On our hand coffee grinder a notched nut on the spindle sets the grind. We need the piece that locks this nut to the spindle and lets the user see that it is locked.

Datum: the shoulder near the spindle's top, heights downward. Above the shoulder stands an M6 stud with a flat 2.2 mm from its axis; a screwed finial with a 16 mm face clamps whatever sits there. Backed off, it frees 6 mm of lift.

The nut is 27 mm across and 5 mm thick. Its six notches are 5.6 mm wide and open outward from 8.5 mm radius. Its top lies 9.5 mm down at the coarsest setting and 12.5 mm at the finest. The fixed frame is 15.5 mm down at the coarsest. A washer of 8 mm radius lies under the nut.

Washer friction drags the nut with up to 0.4 N m. Indoors, handled daily; 1,500 a year.

Three heights fix the reach. The finger must enter the notch at 12.5 mm, stay off the frame at 15.5 mm, and clear a nut top at 9.5 mm when lifted 6 mm. At 14.8 mm long it enters 2.3 mm at the finest setting and keeps 0.7 mm from the frame and, when lifted, from the nut.

The finger is stiff and needs no spring, since the finial clamps it. It is 4.5 mm wide in the 5.6 mm notch, so it drops in easily. It stands from 9 to 11.5 mm radius, outside the washer. The drag of 0.4 N m puts 39 N on it; at full length that is 39 × 14.8 / 8.4 = 69 MPa.

A collar 15 mm across and 3 mm thick sits on the shoulder, with a 6.2 mm hole and a flat that keys it to the stud. The cranked shape would waste bar, so it is investment cast in 42CrMo4. Only its top and hole are machined.

The model, in FreeCAD:

```python
"""Catch."""

import math
import FreeCAD as App
import Part
from FreeCAD import Vector

STUD_FLAT = 2.2
NOTCH_R = 8.5
COLLAR_D, COLLAR_T, COLLAR_HOLE, COLLAR_FLAT = 15, 3, 6.2, STUD_FLAT + 0.1
FINGER_R, FINGER_T, FINGER_W, FINGER_L, FINGER_KNEE = NOTCH_R + 0.5, 2.5, 4.5, 14.8, 9


def catch_body():
    """A collar with a stiff finger, which stands in a notch of the nut."""
    r, inner, outer = COLLAR_D / 2, FINGER_R, FINGER_R + FINGER_T
    collar = Part.makeCylinder(r, COLLAR_T)
    collar = collar.makeFillet(1.4, [e for e in collar.Edges if isinstance(e.Curve, Part.Circle)])

    # corners (x, z, radius)
    corners = [(r - 3, 0, 0), (r - 1.2, 0, 1), (inner, -FINGER_KNEE, 4), (inner, -FINGER_L, 0.5), (outer, -FINGER_L, 0.5), (outer, 0.5 - FINGER_KNEE, 6),
               (r + 0.6, COLLAR_T - 0.3, 2), (r - 3, COLLAR_T - 0.3, 0)]
    points = [Vector(x, -FINGER_W / 2, z) for x, z, radius in corners]
    finger = Part.Face(Part.makePolygon(points + points[:1])).extrude(Vector(0, FINGER_W, 0))
    for x, z, radius in corners:
        if radius:
            corner = Vector(x, 0, z)
            edge = min(finger.Edges, key=lambda e: e.CenterOfMass.distanceToPoint(corner))
            finger = finger.makeFillet(radius, [edge])
    return collar.fuse(finger).removeSplitter()


def catch_hole():
    """Slides on the spindle's stud, and is keyed by its flat."""
    y = math.sqrt((COLLAR_HOLE / 2) ** 2 - COLLAR_FLAT ** 2)
    start = Vector(COLLAR_FLAT, y, -COLLAR_T)
    end = Vector(COLLAR_FLAT, -y, -COLLAR_T)
    arc = Part.Arc(start, Vector(-COLLAR_HOLE / 2, 0, -COLLAR_T), end)
    flat = Part.LineSegment(end, start)
    profile = Part.Wire([arc.toShape(), flat.toShape()])
    hole = Part.Face(profile).extrude(Vector(0, 0, 3 * COLLAR_T))
    return hole.makeFillet(1, [e for e in hole.Edges if e.BoundBox.ZLength > COLLAR_T])


result = catch_body().cut(catch_hole()).removeSplitter()
Part.show(result)
```
